Design the lid for the sloping opening of a servo motor's connector box, which a fitter opens to reach the wiring inside. The rim that it covers tapers from 87 mm wide at the upper edge to 70 mm at the lower edge, 42.1 mm down the slope. Two M3 threads lie 36 mm either side of the middle and 21 mm below the upper edge. A foam seal 1.5 mm thick lies on the rim, needs to be pressed to 1.0 mm, and leaves a 5.6 mm wide opening at each screw. It reaches up to 3.4 mm in from the upper and lower edges, and beside the screws to 30 mm from the middle. The lid is painted, must still be earthed to the box, and gets knocked when machines are moved; 5,000 a year.

Two screws have to press a seal along 42 mm of slope, so the lid needs stiffness more than strength. Die-cast A380 gives a 1.2 mm rim and a raised panel 2.5 mm high in one shot, with its holes. Nothing is machined.

- The panel is hollowed by 1 mm from below, which leaves a 1.5 mm wall.
- A 5.4 mm pad under each screw stands 1 mm down. It meets the rim through the seal's opening and fixes the squeeze, however hard the screw is turned.
- The panel gives way round the screws in 7 mm scallops, so heads and washers sit on the flat rim. Serrated washers there cut the paint and earth the lid through the screws.
- The outline stays 0.3 mm inside the box at each side, and the panel's edge is rounded against knocks.

The part in build123d (millimetres):

```python
"""Box lid. A rim and a raised panel with a soft edge, which gives way round the two screws.
Y runs down the slope from the upper edge of the box's rim, and Z outward from the underside of the lid's rim."""

import math
from build123d import *

CLEAR = {2.5: 2.9, 3: 3.4, 4: 4.5}
DRAFT = 2
REAR_L = 34.3
BOX_HALF = 43.5
BOX_END_HALF = 35
SEAT_Y, SEAT_Z, SEAT_ANGLE = 87.3, -1.8, 31          # the lid's seat starts here and falls to the rear
WALL = 2.8
LID_SCREW_X = 36
LID_SCREW_Y = 21
GASKET_GAP = 1
LID_PAD_D = 5.4
LID_RIM, LID_H, LID_WALL, LID_MARGIN, LID_SCALLOP_D = 1.2, 2.5, 1.5, 1, 7
UP = (Align.CENTER, Align.CENTER, Align.MIN)


def tan(degrees):
    return math.tan(math.radians(degrees))


def polar(r, degrees):
    return r * math.cos(math.radians(degrees)), r * math.sin(math.radians(degrees))


def both_sides(half):
    """The corners of a right half, from the bottom up, and those of its mirror image."""
    return [*half, *((-x, *rest) for x, *rest in reversed(half))]


def outline(corners):
    """A face through corners (x, y) or (x, y, radius)."""
    with BuildSketch(mode=Mode.PRIVATE) as face:
        with BuildLine():
            ends = []
            for before, corner, after in zip([corners[-1], *corners], corners, [*corners[1:], corners[0]]):
                at, radius = Vector(corner[:2]), corner[2] if len(corner) > 2 else 0
                back, on = (Vector(before[:2]) - at).normalized(), (Vector(after[:2]) - at).normalized()
                half = math.acos(back.dot(on)) / 2
                ends.append((at + back * (radius / math.tan(half)), at + on * (radius / math.tan(half))))
                if radius:
                    ThreePointArc(ends[-1][0], at + (back + on).normalized() * (radius / math.sin(half) - radius), ends[-1][1])
            for (_, start), (end, _) in zip(ends, [*ends[1:], ends[0]]):
                Line(start, end)
        make_face()
    face = face.sketch.face()
    return face if face.normal_at().Z > 0 else -face


def drafted(corners, start, end, draft=DRAFT, mode=Mode.ADD, plane=Plane.XY):
    """A prism that narrows by its draft from the height start to the height end."""
    face = plane.offset(start) * outline(corners)
    return extrude(face if end > start else -face, abs(end - start), taper=draft, mode=mode)


def post(d, start, end, draft=DRAFT, mode=Mode.ADD):
    """A round boss or core pin at the current locations, d across at the height end and wider toward start."""
    with Locations(Plane((0, 0, start), z_dir=(0, 0, end - start))):
        return Cone(d / 2 + abs(end - start) * tan(draft), d / 2, abs(end - start), align=UP, mode=mode)


LID_SCREWS = [(s * LID_SCREW_X, LID_SCREW_Y) for s in (1, -1)]
LID_SEAT = Plane((0, SEAT_Y, SEAT_Z), x_dir=(-1, 0, 0), z_dir=(0, *polar(1, SEAT_ANGLE)))
LID_L = (REAR_L - SEAT_Z) / polar(1, SEAT_ANGLE)[0]


def box_half(z):
    return BOX_HALF + (BOX_END_HALF - BOX_HALF) * max(z, 0) / REAR_L


def lid_section(inset=0, radius=1.5):
    near, far = 0.2 + inset, LID_L - inset
    return both_sides([(box_half(LID_SEAT.from_local_coords((0, y)).Z) - 0.3 - inset, y, radius) for y in (near, far)])


with BuildPart() as lid:
    drafted(lid_section(LID_MARGIN, 5), LID_RIM, LID_H, 45)
    fillet(lid.faces().sort_by(Axis.Z)[-1].edges(), 3)
    with Locations(*LID_SCREWS):
        post(LID_SCALLOP_D, LID_H, LID_RIM, 25, Mode.SUBTRACT)
    drafted(lid_section(), 0, LID_RIM, 3)
    with Locations(*LID_SCREWS):
        post(LID_PAD_D, 0, -GASKET_GAP, 3)
        post(CLEAR[3], -GASKET_GAP, LID_RIM, mode=Mode.SUBTRACT)
    drafted(both_sides([(LID_SCREW_X - 6, WALL + 2, 3), (LID_SCREW_X - 6, LID_L - WALL - 2, 3)]), 0, LID_H - LID_WALL, 20, Mode.SUBTRACT)

result = lid.part
```
